On the painted deck of a drone's cast frame, a trim strip crosses the root of each of the four corners, where the arms begin. The deck there is flat for 73 mm across, between chamfered edges, and a raised step begins 34 mm outboard of the strip's centre line. Two M3 threads lie on that line, 29 mm either side of its middle. The strip carries no load, but sees sun, crop chemicals, hosing and the hands and sleeves of people lifting the machine. The maker needs 16,000 a year.

With no load to carry, the strip only has to lie flat, last outdoors and snag nothing. Glass-filled nylon is stiff enough to stay down between two screws 58 mm apart, and 16,000 a year justify a simple two-part mould.

It is 72 mm long, just inside the flat of the deck, 12 mm wide and 2 mm thick. The ends are rounded at 5 mm and all edges lean in by 10 degrees, so that the part leaves the mould easily. For sleeves that isn't enough: over the 2 mm of height the lean takes off only 0.35 mm, and alone it would leave a steep step with a sharp upper edge that can catch cloth. So that edge is rounded at 1 mm all round. The 3.6 mm holes give the M3 screws some play for shrinkage. The gate sits on a small upright flat in the middle of one long edge, where its stub can't lift the strip off the deck. The 1 mm round starts 1.17 mm above the deck, and the corner of a higher flat would stand out of it and catch cloth in its turn. So the flat is only 1.1 mm high, which still leaves room for a gate 1 mm high.

The model, in CadQuery:

```python
"""Seam strip. Lies across the root of each corner block."""

import cadquery as cq

DRAFT = 1
CLEAR = {3: 3.4, 4: 4.5, 5: 5.5, 6: 6.6, 8: 9}  # ISO 273 medium
SEAM_STRIP = (12, 72, 2)
SEAM_SCREW_T = 29
SEAM_GATE = (3, 0.8)  # with the 0.3 added below, the flat ends at 1.1, below the round

length, width, thickness = SEAM_STRIP
gate_width, gate_height = SEAM_GATE

# A flat for a mould's gate on a leaning wall; it keeps the gate's stub off the face that seats
gate_flat = (
    cq.Workplane("XY")
    .center(length / 2 - 0.5, 0)
    .rect(1, gate_width + 1)
    .extrude(gate_height + 0.3, taper=DRAFT)
)

strip = (
    cq.Workplane("XY")
    .placeSketch(cq.Sketch().rect(length, width).vertices().fillet(5))
    .extrude(thickness, taper=10)
    .faces(">Z")
    .edges()
    .fillet(1)  # lets sleeves slide over
    .union(gate_flat)
    .faces(">Z")
    .workplane(origin=(0, 0, 0))
    .pushPoints([(0, s * SEAM_SCREW_T) for s in (1, -1)])
    .hole(CLEAR[3] + 0.2)
)

result = strip
```
